The pump unit of a spraying drone has to plug into its tank, low in the rear wall. This part is the socket. Datum: centre of the outlet on the tank's outer face; z outward, to the rear and 15° below level; y downward.

The tank is HDPE, 3 mm thick, with a 21 mm hole. Its face is flat down to y 13.8, then rounds off into the tank's bottom. A top-hat filter, 16.4 mm across with a 24.4 × 1.5 mm rim, hangs through it into the tank; its rim sits at z 3. The pump's inlet follows: 24.6 mm across, with a 21 mm nose that carries an O-ring of 2.5 mm cord against a 25 mm bore. The pump's foot rests at z 13, held by two M4 screws at y ±20.5. Two struts, 7.5 mm across, press at x ±31.5, z 3.

The unit weighs about 1 kg, centred 45 mm out. Liquid pressure is 0.1 bar, with pesticides, and the pump comes off often for cleaning. 20,000 a year.

The joint to the tank must stay tight for good, so I mould the mount in HDPE and hot-plate weld it: like material fuses, and no seal is needed there. A pilot 20.8 mm across enters the tank's hole and centres the mount.

The base plate is 3 mm thick and spreads to 80 by 54 mm, more than the socket needs. The extra width gives weld area and reaches under the pump's struts, which keep the unit from rocking sideways. They have no lever against its weight, which pulls along y: 9.5 N, 32 mm out from the foot, makes 0.30 N m, and the two screws, 41 mm apart, take it with about 7 N. Below y 13.8 the plate stands clear of the tank and adds no weld. Under the hole the weld is therefore only 13.8 − 10.5 = 3.3 mm wide, little more than the tank's wall; this is its narrowest spot.

The 25 mm bore leaves a 2 mm gap round the nose, so the 2.5 mm cord is squeezed by a fifth. A 20° lead-in at the mouth keeps the O-ring from being cut each time the pump goes back. The step at z 3 carries the filter's rim, which the pump then holds down.

HDPE would not keep a thread through frequent cleaning. Two 11 mm bosses therefore take metal inserts, set hot.

The part in CadQuery (millimetres):

```python
"""Pump mount. Hot-plate welded to the sump, where its pilot enters the outlet; its socket takes the filter and the pumps' inlet."""

import math
import cadquery as cq

MOULD_DRAFT = 1
BOSS_DRAFT = 3
MOUNT_PLAN, MOUNT_T, MOUNT_H, MOUNT_BORE, MOUNT_SCREW = [(9, -27), (40, -7), (40, 7), (9, 27)], 3, 13, 25, 20.5
MOUNT_CORNER_R = 6
PUMP_WALL = 3
INLET_R = 8.5
UP = cq.Vector(0, 0, 1)
DOWN = cq.Vector(0, 0, -1)


def tan(angle):
    return math.tan(math.radians(angle))


def both_halves(half):
    """An outline from its half at +x."""
    return half + [(-x, y) for x, y in reversed(half)]


def pin(at, along, d, length, draft):
    """A round boss or core pin, d across at its start."""
    return cq.Solid.makeCone(d / 2, d / 2 - length * tan(draft), length, cq.Vector(*at), along)


corners = both_halves(MOUNT_PLAN)
plan = cq.Sketch().polygon(corners + corners[:1]).vertices().fillet(MOUNT_CORNER_R).reset()

mount = (
    cq.Workplane("XY")
    .placeSketch(plan)
    .extrude(MOUNT_T, taper=MOULD_DRAFT)
    .union(pin((0, 0, 0), UP, MOUNT_BORE + 2 * PUMP_WALL + 1, MOUNT_H, MOULD_DRAFT))
    .union(pin((0, 0, 0), DOWN, 2 * INLET_R + 3.8, 2.5, BOSS_DRAFT))
)
for y in (-MOUNT_SCREW, MOUNT_SCREW):
    mount = mount.union(pin((0, y, 0), UP, 11, MOUNT_H, MOULD_DRAFT))

mount = (
    mount
    .cut(pin((0, 0, MOUNT_T), UP, MOUNT_BORE - 0.06, MOUNT_H, -0.55))
    .cut(pin((0, 0, -3), UP, 2 * INLET_R, 7, -MOULD_DRAFT))
)
for y in (-MOUNT_SCREW, MOUNT_SCREW):
    mount = mount.cut(pin((0, y, MOUNT_H), DOWN, 5.08, MOUNT_H - MOUNT_T, 0.55))  # the inserts are set hot
mount = mount.cut(pin((0, 0, MOUNT_H), DOWN, MOUNT_BORE + 1.2, 2, 20))  # leads the O-ring in

result = mount
```
